Please fill the space between the end turns of a transformer's primary and the coil's cheek. The filler keeps the turns from slipping and sets the surface path to the secondary. That path runs round the end of a 1 mm barrier and must be at least 14 mm; the secondary gets a filler of equal height.

The cheeks are 90 mm apart and the primary needs 75 mm between its two fillers. It lies on a tube of 68 x 73 mm with 3.5 mm corners, and its outside measures 97 x 102 mm.

Four leads, 3 mm thick, leave along the coil's axis at the back. Measured from that axis, one is at x 26, y 38, and three are at y 49.5 with x -26, -10 and 8. Temperature reaches 160 °C; varnish follows. Two per coil, 200 a year.

The height is bounded from both sides. The path needs (14 - 1) / 2 = 6.5 mm, and the winding leaves (90 - 75) / 2 = 7.5 mm. I take 7 mm, which gives a path of 15 mm.

Aramid tape of that width is wound on the tube against the cheek. It bears 160 °C, soaks up varnish and needs no tooling. It is built up 14.5 mm, level with the primary, so that the barrier above lies flat over both.

The tape is cut away in a 4 x 4 mm channel at each of the four leads, through the full 7 mm. The channel at y 38 opens to the tube and the other three open to the outside, where the leads leave the first and last layers. Both ends get the same ring.

The part in CadQuery (millimetres):

```python
"""Primary margin."""

import cadquery as cq

TONGUE = 64
STACK = 66
WEDGE_T = 2
EYE_W, EYE_D, EYE_R = TONGUE + 1, STACK + 2 * WEDGE_T, 2
MARGIN = 7  # tape that holds the end turns: 15 of creepage round each end of the barrier
TUBE = 1.5
PRIMARY = 16
LEAD_D, LEAD_SLOT = 3, 4
PRIMARY_LEADS = {"in 0": (26, TUBE + LEAD_D / 2), **{name: (x, PRIMARY - LEAD_D / 2) for name, x in (("in 200", -26), ("in 208", -10), ("in 230", 8))}}


def coil_block(build):
    return (
        cq.Workplane("XY")
        .rect(EYE_W + 2 * build, EYE_D + 2 * build)
        .extrude(MARGIN)
        .edges("|Z")
        .fillet(EYE_R + build)
    )


def lead_exit(name):
    """Where a lead leaves its layer: the primary's behind."""
    x, build = PRIMARY_LEADS[name]
    return x, EYE_D / 2 + build


inner = TUBE
outer = PRIMARY
leads = PRIMARY_LEADS

band = coil_block(outer).cut(coil_block(inner))
slots = (
    cq.Workplane("XY")
    .pushPoints([lead_exit(name) for name in leads])
    .rect(LEAD_SLOT, LEAD_SLOT)
    .extrude(MARGIN)
)
tape = band.cut(slots)  # the tape is cut away beside each lead

result = tape
```
